This toothed jaw of a sprue gripper has no drive of its own: its partner turns it, 20° the opposite way, at 1:1. Positions are from its pivot with the jaws shut, x toward the partner, y toward the tips.

- Pivot: hardened 4 mm m6 pin, between cheeks 12.25 mm apart.
- Partner: pivot at x = 14. Its socket is 4.65 mm wide with hollow 3 mm flanks, 7.05 mm from that pivot and 10° below the line of the pivots. It rises to 10° above when open.
- With the jaws open, the partner's tail has its edge on a line from about (5.9, −0.4) to (2.9, −8.1).
- Partner's face: thirteen teeth, 3 mm pitch, 1.5 mm deep, leaning 4.5°, starting with a tooth at the tip.
- A fixed 3 mm screw at (−6.5, −1.9).
- Tip at y = 43.6; sprues of 4 to 12 mm at y = 30.
- Torque: 2.7 N m at most.
- Greased for life at 5 to 60 °C. Yearly need: 3,000.

The torque comes in through a single lobe, milled in one piece with the jaw, so no roller or pin has to be fitted. The lobe is 4.5 mm across and sits 7.1 mm from the pivot. It crosses the line of the pivots at half swing, which holds the ratio near 1:1.

At 2.7 N m, on a lever of about 7 mm, it carries some 387 N. The neck is 3.3 mm wide, with 1.6 mm fillets into lobe and hub, and bends at about 37 MPa. Aluminium 7075-T6 bears that, and hard anodising gives the lobe and the 4.1 mm pivot bore a sliding surface.

The hub ends 5.2 mm below the pivot with a rounded corner, so the partner's tail swings past it. Its back is cut in to clear the screw.

The toothed face starts with a gap where the partner has a tooth, and has twelve teeth. The back tapers to a tip of 3 mm radius, and its edges are chamfered by 0.3 mm.

The part in FreeCAD (millimetres):

```python
"""Following jaw."""

import math
import FreeCAD as App
import Part
from FreeCAD import Vector

DIE_R = 0.4  # the heel's corner
LEAD = 0.3
PIVOT_PITCH, PIVOT_AT = 14, 40
PIVOT_BORE_D = 4.1
JAW_T, JAW_EDGE, SWING = 12.1, 0.3, 20
LENGTH = 83.6
TIP_W, TIP_R = 3.7, 3
HEEL = (-9.2, 3.6)
HUB_R = 4.7
GRIP_ANGLE, TOOTH_PITCH, TOOTH_DEPTH, TOOTH_R, TOOTH_COUNT = 4.5, 3, 1.5, 0.2, 13
FIRST_TOOTH = (PIVOT_PITCH / 2 - 0.04, 42.75)  # on the teeth's middle line, where the flanks just meet when shut
LOBE_D, LOBE_NECK, LOBE_FILLET = 4.5, 3.3, 1.6
FOLLOWING_ROOT = [(4.3, 5.9, 0.5)]
SCREW_RELIEF = (-HUB_R, 1.5, 1.8)  # the open jaw stays clear of the cheek screw
FOLLOWING_HUB = [(2.4, -5.2, 1), (-HUB_R, -5.2, 4)]


def polar(radius, angle):
    return radius * math.cos(math.radians(angle)), radius * math.sin(math.radians(angle))


TIP = (PIVOT_PITCH / 2 - TIP_W, LENGTH - PIVOT_AT)
LOBE_ANGLE = -SWING / 2  # lobe and socket pass the line of the pivots at half stroke
LOBE_R = PIVOT_PITCH / 2 / math.cos(math.radians(LOBE_ANGLE))  # keeps the jaws at 1:1 within 0.15 degrees
LOBE = polar(LOBE_R, LOBE_ANGLE)


def rounded_line(corners, close=False):
    """Edges of a polyline through (x, y, corner radius)."""
    points = [Vector(x, y, 0) for x, y, _ in corners]
    bends = []  # start, middle and end of each corner's arc
    for i, (_, _, radius) in enumerate(corners):
        p = points[i]
        if radius == 0:
            bends.append((p, p, p))
            continue
        back = (points[i - 1] - p).normalize()
        ahead = (points[(i + 1) % len(points)] - p).normalize()
        half = back.getAngle(ahead) / 2
        inward = (back + ahead).normalize()
        reach = radius / math.tan(half)
        bends.append((p + back * reach, p + inward * (radius / math.sin(half) - radius), p + ahead * reach))

    edges = []
    for i, bend in enumerate(bends):
        if corners[i][2] > 0:
            edges.append(Part.Arc(*bend).toShape())
        if close or i < len(bends) - 1:
            edges.append(Part.LineSegment(bend[2], bends[(i + 1) % len(bends)][0]).toShape())
    return edges


def grip_teeth(first):
    """Corners of the toothed face from the tip to the root; first is 1 if it starts with a tooth, -1 with a gap."""
    along, out = Vector(*polar(1, -90 - GRIP_ANGLE)), Vector(*polar(1, -GRIP_ANGLE))
    line = [Vector(*FIRST_TOOTH) + along * (k * TOOTH_PITCH / 2) + out * (first * (-1) ** k * TOOTH_DEPTH / 2) for k in range(-1, 2 * TOOTH_COUNT - 1)]
    line[0] = line[1] + (line[0] - line[1]) * ((TIP[1] - line[1].y) / (line[0].y - line[1].y))
    return [(p.x, p.y, TOOTH_R) for p in line]


def finger(first):
    """Corners from the hub round the heel, back and tip, and down the toothed face."""
    return [SCREW_RELIEF, (*HEEL, DIE_R), (*TIP, TIP_R), *grip_teeth(first)]


def following_section():
    along, across = Vector(*polar(1, LOBE_ANGLE)), Vector(*polar(1, LOBE_ANGLE + 90))
    lobe = Vector(*LOBE)
    reach, aside = LOBE_D / 2 + LOBE_FILLET, LOBE_NECK / 2 + LOBE_FILLET
    fillets = []  # each from the lobe over the neck to the hub
    for side in (1, -1):
        centre = lobe - along * math.sqrt(reach ** 2 - aside ** 2) + across * (side * aside)
        fillets.append((centre + (lobe - centre) * (LOBE_FILLET / reach), centre - across * (side * LOBE_FILLET), centre - along * LOBE_FILLET))
    upper, lower = fillets
    outline = rounded_line([(lower[2].x, lower[2].y, 0), *FOLLOWING_HUB, *finger(-1), *FOLLOWING_ROOT, (upper[2].x, upper[2].y, 0)])
    arcs = [
        Part.Arc(*upper).toShape(),
        Part.Arc(upper[0], lobe + along * (LOBE_D / 2), lower[0]).toShape(),
        Part.Arc(*lower).toShape(),
    ]
    return arcs + outline


def plate(edges):
    """The outline as a plate of the jaw's thickness, centred on the XY plane."""
    face = Part.Face(Part.Wire(edges))
    return face.translated(Vector(0, 0, -JAW_T / 2)).extrude(Vector(0, 0, JAW_T))


section = following_section()

below = Vector(*HEEL) * 2 - Vector(*TIP)
blank = plate(rounded_line([(below.x, below.y, 0), (PIVOT_PITCH, below.y, 0), (PIVOT_PITCH, TIP[1], 0), (*TIP, TIP_R)], close=True))
rims = [e for e in blank.Edges if abs(abs(e.CenterOfMass.z) - JAW_T / 2) < 1e-4]
blank = blank.makeChamfer(JAW_EDGE, rims)
part = blank.common(plate(section))

bore = Part.makeCylinder(PIVOT_BORE_D / 2, JAW_T, Vector(0, 0, -JAW_T / 2))
part = part.cut(bore)
sink_r = PIVOT_BORE_D / 2 + LEAD
for side in (1, -1):
    part = part.cut(Part.makeCone(sink_r, 0, sink_r, Vector(0, 0, side * JAW_T / 2), Vector(0, 0, -side)))

result = part.removeSplitter()
Part.show(result)
```
